Hangs a haptic robot on a wearer's elbow brace; five a year, indoors. From the centre of the robot's base ring, z runs along the forearm toward the hand and x toward the brace. The ring's bore is 140 mm, 20 mm wide, and M4 screws come through it from outside at 60° to either side of x, with their tips at 62.5 mm radius. The brace's bar, 18 x 3 mm, lies from x = 48 to 51 mm and ends at z = 82. Its slot is 5 mm wide and opens to 7 mm holes at z = 39 and 67.5, where it takes M4 screws from the forearm's side, under washers 12 mm across and 1.6 mm thick. A sensor bracket is fixed below, at z = -10, with 2.9 mm thread-forming screws at x = 63, y = ±7. The robot's 18 N acts about 110 mm beyond the ring's plane when the hand doesn't carry it. All must pass through the ring's bore.

Ring and bar lie at right angles to each other, so the part is a curved shoe with a post. The shoe is 5 mm thick and follows the bore over 120°. It ends in 8 mm ears with M4 inserts, set from the inner side so that the screws draw them in.

The post rises from a root 46 mm wide and tapers to 25 mm at z = 117. A channel, 18.3 mm wide, takes the bar and keeps it from turning. The screws hold the bar by two brass inserts, 1.6 mm behind the channel's floor. The weight acts 57 mm beyond the middle of the screws: 18 × 0.057 = 1.0 N m, or 36 N at each over their 28.5 mm. Half the weight itself comes on top, so the screw nearer the hand carries 45 N. Round pockets of 12.6 mm clear the washers.

Level with the floor, the inserts would have nothing to bear on: they are 5 mm across, behind the bar's 7 mm holes, so tightening the screws could pull them out of the plastic. So pockets and inserts go down to x = 52.6, and a second 12 x 1.6 mm washer lies in each pocket, between insert and bar. Its 4.3 mm bore stops the insert. It's laid in through the pocket before the bar slides up the channel. The screws are M4 x 12: from under their heads at x = 46.4 they reach 58.4, which is 5.8 mm into the inserts. Their holes end at 59.1, to leave 1.7 mm of the post's outer wall at the upper one.

Everything is trimmed to the 70 mm radius, so it slides through the ring. With so many blended shapes and five a year, I print it in ABS, standing on its shoe. The bracket's screws get pilot holes 7 mm deep.

CAD program (CadQuery, mm):

```python
"""Brace flange."""

import cadquery as cq

PRINT_GAP = 0.15  # a side
CLEAR = {2: 2.2, 2.2: 2.4, 2.5: 2.6, 2.9: 3.2, 3: 3.4, 4: 4.5, 5: 5.2}
PILOT = {2.2: 1.7, 2.9: 2.3}  # thread-forming screws in ABS
INSERT_L = {3: 4, 4: 6}
BAND_W = 20
BASE_R = 70
BOSS_ANGLES = (60, 180, 300)
SHOE_T, SHOE_EAR_T, ROOT_X, ROOT_W = 5, 8, 52, 46
POST_X, POST_ROWS, POST_EDGE = 43, ((29, 65, 32), (117, 56, 25)), 2  # height, outer face, width
ELBOW_Z, BRACE_X, BRACE_BAR_L, BRACE_BAR_W, BRACE_BAR_T = -70, 48, 152, 18, 3
NOTCHES = (109, 118.5, 128, 137.5)
BRACE_BAR_TOP, BRACE_SCREW_Z = ELBOW_Z + BRACE_BAR_L, (ELBOW_Z + NOTCHES[0], ELBOW_Z + NOTCHES[-1])
BRACE_WASHER_T, BRACE_SINK_D = 1.6, 12.6
SUPPORT_SCREWS = ((63, -7), (63, 7))


def disc_x(d, x0, x1, z=0):
    """A cylinder along X."""
    return cq.Workplane("YZ", origin=(x0, 0, z)).circle(d / 2).extrude(x1 - x0)


def block(xs, width, zs):
    return cq.Workplane("XY", origin=(xs[0], 0, zs[0])).box(
        xs[1] - xs[0], width, zs[1] - zs[0], centered=(False, True, False)
    )


def turned(shape, angle):
    return shape.rotate((0, 0, 0), (0, 0, 1), angle)


def insert_seat(d, beyond, x, z=0):
    """A cutter for an insert that goes in at x, towards +X."""
    seat = disc_x(d + 1, x, x + INSERT_L[d], z)
    return seat.union(disc_x(CLEAR[d], x, x + INSERT_L[d] + beyond, z))


def rounded_row(inner_x, z, x, w):
    face = cq.Sketch().rect(x - inner_x, w).vertices().fillet(3).reset().faces().val()
    return face.outerWire().moved(cq.Location(((inner_x + x) / 2, 0, z)))


def loft_rows(inner_x, rows):
    return cq.Workplane(obj=cq.Solid.makeLoft([rounded_row(inner_x, *row) for row in rows]))


SHOE_EAR_R, SHOE_BLANK_R = BASE_R - SHOE_EAR_T, BASE_R + PRINT_GAP
FLANGE_ANGLES = (-BOSS_ANGLES[0], BOSS_ANGLES[0])
BRACE_INSERT_X = BRACE_X + BRACE_BAR_T + BRACE_WASHER_T  # behind a washer, since the bar's holes are wider than they


def make_brace_flange():
    (neck_z, neck_x, neck_w), top = POST_ROWS[0], BAND_W / 2

    post = loft_rows(POST_X, POST_ROWS).faces(">Z").edges().fillet(POST_EDGE)
    root = loft_rows(
        ROOT_X,
        (
            (top, SHOE_BLANK_R, ROOT_W),
            ((top + neck_z) / 2, neck_x + 1, neck_w + 4),
            (neck_z, neck_x, neck_w),
        ),
    )
    shoe = (
        cq.Workplane("XZ")
        .center((BASE_R - SHOE_T + SHOE_BLANK_R) / 2, 0)
        .rect(SHOE_BLANK_R - BASE_R + SHOE_T, BAND_W)
        .revolve(
            FLANGE_ANGLES[1] - FLANGE_ANGLES[0],
            (-(BASE_R - SHOE_T + SHOE_BLANK_R) / 2, 0, 0),
            (-(BASE_R - SHOE_T + SHOE_BLANK_R) / 2, 1, 0),
        )
    )

    flange = (
        post.union(root)
        .union(block((ROOT_X, SHOE_BLANK_R), ROOT_W, (-top, top)))
        .union(turned(shoe, FLANGE_ANGLES[0]))
    )
    for a in FLANGE_ANGLES:
        flange = flange.union(turned(disc_x(BAND_W - 0.5, SHOE_EAR_R, SHOE_BLANK_R), a))
    flange = flange.intersect(
        cq.Workplane("XY", origin=(0, 0, -BAND_W)).circle(BASE_R).extrude(2 * BRACE_BAR_TOP + BAND_W)
    )

    for a in FLANGE_ANGLES:  # from the far side, so that the screws draw them in
        flange = flange.cut(turned(insert_seat(4, SHOE_EAR_T, SHOE_EAR_R), a))
    flange = flange.cut(
        block(
            (BRACE_X - 2 * PRINT_GAP, BRACE_X + BRACE_BAR_T),
            BRACE_BAR_W + 2 * PRINT_GAP,
            (0, BRACE_BAR_TOP),
        )
    )
    for z in BRACE_SCREW_Z:
        flange = flange.cut(disc_x(BRACE_SINK_D, BRACE_INSERT_X - BAND_W, BRACE_INSERT_X, z))
        flange = flange.cut(insert_seat(4, 0.5, BRACE_INSERT_X, z))  # short, for the post's outer wall
    return flange.cut(
        cq.Workplane("XY", origin=(0, 0, -top))
        .pushPoints(SUPPORT_SCREWS)
        .circle(PILOT[2.9] / 2)
        .extrude(7)
    )


result = make_brace_flange()
```
